In a worn robotic arm, this part links the last shoulder motor to three rods that slide to set the upper arm's length.

Datum: shoulder centre; x outward, y forward, z up the arm.

- Motor axis: through the datum, 29° below x. The seat is square to it, 143 mm out, facing outward.
- On the seat: three M5 screws on a 28 mm circle, the first uppermost; two 4 mm dowels at y = ±18, standing 7 mm proud.
- Beyond it, stop parts fill the next 4 mm within 23 mm of the axis, and further out above it. The motor, 98 mm across, starts at 149.5 mm.
- Rods: 8 mm, along z at x = 88, y = 0 and ±14.
- A rod clamp sits at z = −89, held by M3 screws at x = 81.5, y = ±7, and reaches out to x = 94. The elbow's block rises to z = −150.
- A short M3 screw sits in the part's forward side at x = 111, z = −83. It holds no other part.
- Keep x below 70 free for the arm.
- Peak moment 25 N m; motor surface up to 60 °C.
- Five a year.

Two faces 29° apart and three long bores make a wedge that is awkward to machine but easy to print. PETG stands the motor's 60 °C. Printed on its side, the wedge bends along its layers.

The rod part is 20 mm thick, 50 mm wide and 61 mm long, filling the height between clamp and elbow block. At 25 N m it bends with about 8 MPa, bores included. Only the outer two rods are guided, by 10 mm polymer bushes at both ends, 49 mm between centres. The middle rod passes through an 8.8 mm hole with 0.8 mm of clearance, so three bores need not agree.

The motor pad is 14 mm thick. Metal sleeves, 8 mm across, carry the M5 clamping through it, since plastic would creep. Each dowel presses with 694 N over about 7 mm, or 25 MPa.

The throat between pad and rods is where the wedge would crack, so a 41 mm wide gusset with a 4 mm root radius fills it. Its root curve ends at x = 94, where the clamp begins. Below the stop parts the block fills out towards the motor and stops 2.5 mm short.

CAD program (OpenSCAD, mm):

```openscad
// Shoulder block.

$fn = 96;
eps = 0.01;

J3_ANGLE = -16;
ARM_ANGLE = 13;
FACE_R = 147;  // output faces of the last two shoulder motors, J2 and J3, from the shoulder centre
INSERT_D = 3;
INSERT_L = 5;
LEAD_IN = 0.5;
PRINT_PLAY = 0.5;
DOWEL_SLIP = 4.03;
OUT_PCD = 28;
DOWEL_PCD = 36;
DOWEL_LONG = 7.5;
DOG_T = 4;
DOG_REBATE = 27;
J3_TILT = ARM_ANGLE - J3_ANGLE;
BLOCK_W = 50;
BLOCK_IN = 77;
BLOCK_OUT = 97;
PAD_T = 14;
BLOCK_TOP = -89;
BLOCK_END = -150;
BLOCK_EDGE = 4;
GUSSET_TOP = [101, -75];
GUSSET_FOOT = 97;
THROAT_R = 4;
SIDE_SCREW = [111, -83];
ROD_D = 8;
ROD_X = 88;
ROD_PITCH = 14;
ROD_YS = [-ROD_PITCH, 0, ROD_PITCH];
ROD_PASS = ROD_D + 0.8;
BUSH_D = 10;
BUSH_L = 12;
BUSH_BEAD = 0.4;
LIMITER_D = 8;
BUSH_SEAT = BUSH_L + 0.5;
COLLAR_X = 17;
COLLAR_AT = BLOCK_IN + COLLAR_X / 2;
COLLAR_BOLTS = [for (y = [-ROD_PITCH / 2, ROD_PITCH / 2]) [-4, y]];

function circle_of(pcd, count, start = 0) =
    [for (k = [0:count - 1]) pcd / 2 * [cos(start + 360 * k / count), sin(start + 360 * k / count)]];

OUT_HOLES = circle_of(OUT_PCD, 3);
DOWEL_HOLES = circle_of(DOWEL_PCD, 2, 90);

// x and z of a point given along and across the J3 axis
function pad(along, across) =
    [along * cos(J3_TILT) + across * sin(J3_TILT), across * cos(J3_TILT) - along * sin(J3_TILT)];

inner = FACE_R - DOG_T - PAD_T;
heel = (BLOCK_OUT - FACE_R * cos(J3_TILT)) / sin(J3_TILT);
throat = (BLOCK_TOP + inner * sin(J3_TILT)) / cos(J3_TILT);
side = [
    pad(FACE_R - DOG_T, 0),
    pad(inner, 0),
    pad(inner, throat),
    [BLOCK_IN, BLOCK_TOP],
    [BLOCK_IN, BLOCK_END],
    [BLOCK_OUT, BLOCK_END],
    pad(FACE_R, heel),
    pad(FACE_R, -DOG_REBATE - 2 * DOG_T),
    pad(FACE_R - DOG_T, -DOG_REBATE)
];

// Inward normal of the edge from a to b of a counter-clockwise outline
function inward(a, b) = [a[1] - b[1], b[0] - a[0]] / norm(b - a);

function mitre(n1, n2) = (n1 + n2) / (1 + n1 * n2);

// Travel of each corner of the side per mm of inset; the edge under the round boss stays put
side_inset = [
    for (k = [0:len(side) - 1])
        k == 0 ? pad(-1, 0) :
        k == 1 ? pad(1, 0) :
        mitre(inward(side[k - 1], side[k]), inward(side[k], side[(k + 1) % len(side)]))
];

// Flat-bottomed hole, down from the origin
module bore(d, depth) {
    translate([0, 0, -depth])
        cylinder(d = d, h = depth + eps);
}

// A lead-in round the mouth of a bore
module mouth(d) {
    translate([0, 0, -LEAD_IN])
        cylinder(r1 = d / 2, r2 = d / 2 + LEAD_IN + eps, h = LEAD_IN + eps);
}

module insert_hole() {
    bore(INSERT_D + 1, INSERT_L + 3);
}

// Output face of J3, with z into the block and x across
module j3_out() {
    rotate([0, J3_TILT, 0])
        translate([FACE_R, 0, 0])
            rotate([0, -90, 0])
                children();
}

// The side outline across the width of the block, with rounded rims
module body() {
    n = len(side);
    step = 360 / $fn;
    flat = BLOCK_W / 2 - BLOCK_EDGE;
    rings = concat(
        [for (a = [-90:step:0]) [-flat + BLOCK_EDGE * sin(a), BLOCK_EDGE * (1 - cos(a))]],
        [for (a = [0:step:90]) [flat + BLOCK_EDGE * sin(a), BLOCK_EDGE * (1 - cos(a))]]
    );
    last = len(rings) - 1;
    polyhedron(
        points = [
            for (ring = rings, k = [0:n - 1])
                let (p = side[k] + ring[1] * side_inset[k])
                    [p[0], ring[0], p[1]]
        ],
        faces = concat(
            [[for (k = [n - 1:-1:0]) k]],
            [for (i = [0:last - 1], k = [0:n - 1])
                let (j = (k + 1) % n)
                    [i * n + k, i * n + j, (i + 1) * n + j, (i + 1) * n + k]],
            [[for (k = [0:n - 1]) last * n + k]]
        )
    );
}

module boss() {
    rotate_extrude()
        intersection() {
            translate([0, DOG_T])
                square([BLOCK_W / 2, PAD_T]);
            translate([0, DOG_T + PAD_T / 2])
                offset(r = BLOCK_EDGE)
                    square([BLOCK_W - 2 * BLOCK_EDGE, PAD_T - 2 * BLOCK_EDGE], center = true);
        }
}

// a gusset with a round root fills the throat
module gusset() {
    rotate([90, 0, 0])
        linear_extrude(height = BLOCK_W - 2 * (BLOCK_EDGE + PRINT_PLAY), center = true)
            offset(r = -THROAT_R)
                offset(delta = THROAT_R)
                    polygon([
                        pad(inner + 1, -13),
                        GUSSET_TOP,
                        [GUSSET_FOOT, BLOCK_TOP],
                        [ROD_X, BLOCK_TOP],
                        pad(inner + 1, throat - 3)
                    ]);
}

// The holes of the dowels and metal sleeves, where the block lies on the stop part, or dog
module dog_seat() {
    for (p = DOWEL_HOLES)
        translate([p[0], p[1], DOG_T])
            rotate([180, 0, 0])
                bore(DOWEL_SLIP, DOWEL_LONG);
    for (p = OUT_HOLES)
        translate([p[0], p[1], DOG_T + PAD_T])
            bore(LIMITER_D, PAD_T + eps);
}

module bush_seat() {
    bore(BUSH_D, BUSH_SEAT);
    mouth(BUSH_D);
    // groove for the bead of the bush
    translate([0, 0, 1.2 - BUSH_L / 2 - 2.6])
        cylinder(d = BUSH_D + 2 * BUSH_BEAD + PRINT_PLAY, h = 2.6);
}

difference() {
    union() {
        body();
        j3_out() boss();
        gusset();
    }

    j3_out() dog_seat();

    for (p = COLLAR_BOLTS)
        translate([COLLAR_AT + p[0], p[1], BLOCK_TOP])
            insert_hole();
    translate([SIDE_SCREW[0], BLOCK_W / 2, SIDE_SCREW[1]])
        rotate([-90, 0, 0])
            insert_hole();

    for (y = ROD_YS)
        translate([ROD_X, y, BLOCK_TOP])
            bore(ROD_PASS, BLOCK_TOP - BLOCK_END + eps);

    for (y = [ROD_YS[0], ROD_YS[2]]) {
        translate([ROD_X, y, BLOCK_TOP])
            bush_seat();
        translate([ROD_X, y, BLOCK_END])
            rotate([180, 0, 0])
                bush_seat();
    }
}
```
